The spindle joins a gearbox to a robot's drive wheel and carries the wheel, so that the gearbox sees torque only. Positions are along the axle from the motor plate's outer face, outboard positive.

- Gearbox shaft: 12 mm, ends at 20, with a 4 × 4 key from -3 to 17 that stands 1.5 mm proud.
- Two 6004 bearings (20 × 42 × 12), from -2 to 10 and 18 to 30, with a spacer between their inner rings. The spindle must locate both rings endwise.
- Shaft seal 25 × 40 × 7, from 32 to 39; the housing ends at 39.5.
- Wheel: its web seats at 48 and is 5 thick, with a 24 mm centring bore and four M5 screws on a 40 mm circle.

Torque is 17 N m at peak. Radial load is up to 690 N at 40. Floors are wet at times. Make 600 a year.

Key, seal and bearings all want a hard-wearing steel, so it is C45, turned from bar in two chuckings. Bearing seat and seal land are then ground, and blackening comes last.

From the gearbox outward there is a 20 mm seat for both bearings, a shoulder at 30 mm, a 25 mm land for the seal and a 56 mm hub with its face at 48 mm. A 24 mm pilot centres the wheel. A circlip groove just behind the inner bearing locks both rings and the spacer against the shoulder. The hub starts 1 mm clear of the housing.

The peak torque loads the key with 17 / 0.006 = 2,830 N, or 118 MPa on 16 × 1.5 mm of flank, which C45 bears. Beyond 31 mm the bore opens to 17 mm, so the broach for the keyway runs out freely. The thinnest spot is 1.4 mm, between the keyway's corners and the circlip groove. Bending is slight: 690 N × 16 mm at the outer bearing gives about 16 MPa.

A bought rubber plug for a 17 mm bore closes the outer end, where the wall is round and the keyway doesn't cut it. Without it the bore is open at the wheel, and the keyway leaves a gap of 0.3 mm over the key, so splashes pass inside the seal to the gearbox. The plug goes in after blackening. Its flange is 22 mm at most, so that the wheel still passes over it onto the pilot.

CAD program (FreeCAD, mm):

```python
"""Spindle."""

import math
import FreeCAD as App
import Part
from FreeCAD import Vector


def polar(radius, *angles):
    return [(radius * math.cos(math.radians(a)), radius * math.sin(math.radians(a))) for a in angles]


LEAD_IN = 0.5
SHAFT_D = 12
KEY = 4
KEY_DEPTHS = (2.5, 1.8)
BEARING_D = 20
BEARING_W = 12
SPACER_L = 8
BEARING_PRESS = 0.01  # k6 on the spindle, M7 in the housing
SPIGOT_L = 2
BEARINGS_END = 2 * BEARING_W + SPACER_L - SPIGOT_L
SEAL_D = 25
CIRCLIP_GROOVE = (19, 1.3)
SPINDLE_START, HUB_D, HUB_AT, HUB_FACE, HUB_PILOT, HUB_SCREWS = -5.5, 56, 40.5, 48, 24, polar(20, 45, 135, 225, 315)
SPINDLE_RELIEF = (17, 31)  # a rubber plug closes this bore at its outer end
SPINDLE_END = 52


def turned(*points):
    """The half section of a round piece, from (radius, z)."""
    corners = [Vector(r, 0, z) for r, z in points]
    return Part.Face(Part.makePolygon(corners + corners[:1]))


def spindle_profile():
    """Outside and bore as (radius, z), each from the gearbox outward, without the circlip's groove."""
    c, seat, land, hub, pilot = LEAD_IN, (BEARING_D + BEARING_PRESS) / 2, SEAL_D / 2, HUB_D / 2, HUB_PILOT / 2 - 0.02
    outside = [(seat - c, SPINDLE_START), (seat, SPINDLE_START + c), (seat, BEARINGS_END), (land - c, BEARINGS_END), (land, BEARINGS_END + 3 * c), (land, HUB_AT),
               (hub - c, HUB_AT), (hub, HUB_AT + c), (hub, HUB_FACE - c), (hub - c, HUB_FACE), (pilot, HUB_FACE), (pilot, SPINDLE_END - c), (pilot - c, SPINDLE_END)]
    bore = [(SHAFT_D / 2 + c, SPINDLE_START), (SHAFT_D / 2, SPINDLE_START + c), (SHAFT_D / 2, SPINDLE_RELIEF[1]), (SPINDLE_RELIEF[0] / 2, SPINDLE_RELIEF[1]), (SPINDLE_RELIEF[0] / 2, SPINDLE_END)]
    return outside, bore


outside, bore = spindle_profile()
spindle = turned(*outside, *bore[::-1]).revolve(Vector(0, 0, 0), Vector(0, 0, 1), 360)

groove_at = Vector(0, 0, -SPIGOT_L - CIRCLIP_GROOVE[1])
groove = Part.makeCylinder(BEARING_D, CIRCLIP_GROOVE[1], groove_at)
groove = groove.cut(Part.makeCylinder(CIRCLIP_GROOVE[0] / 2, CIRCLIP_GROOVE[1], groove_at))
spindle = spindle.cut(groove)

keyway = Part.makeBox(SHAFT_D / 2 + KEY_DEPTHS[1], KEY, 2 * SPINDLE_END, Vector(0, -KEY / 2, -SPINDLE_END))
spindle = spindle.cut(keyway)

for x, y in HUB_SCREWS:
    spindle = spindle.cut(Part.makeCylinder(5 / 2, SPINDLE_END, Vector(x, y, 0)))

result = spindle
Part.show(result)
```
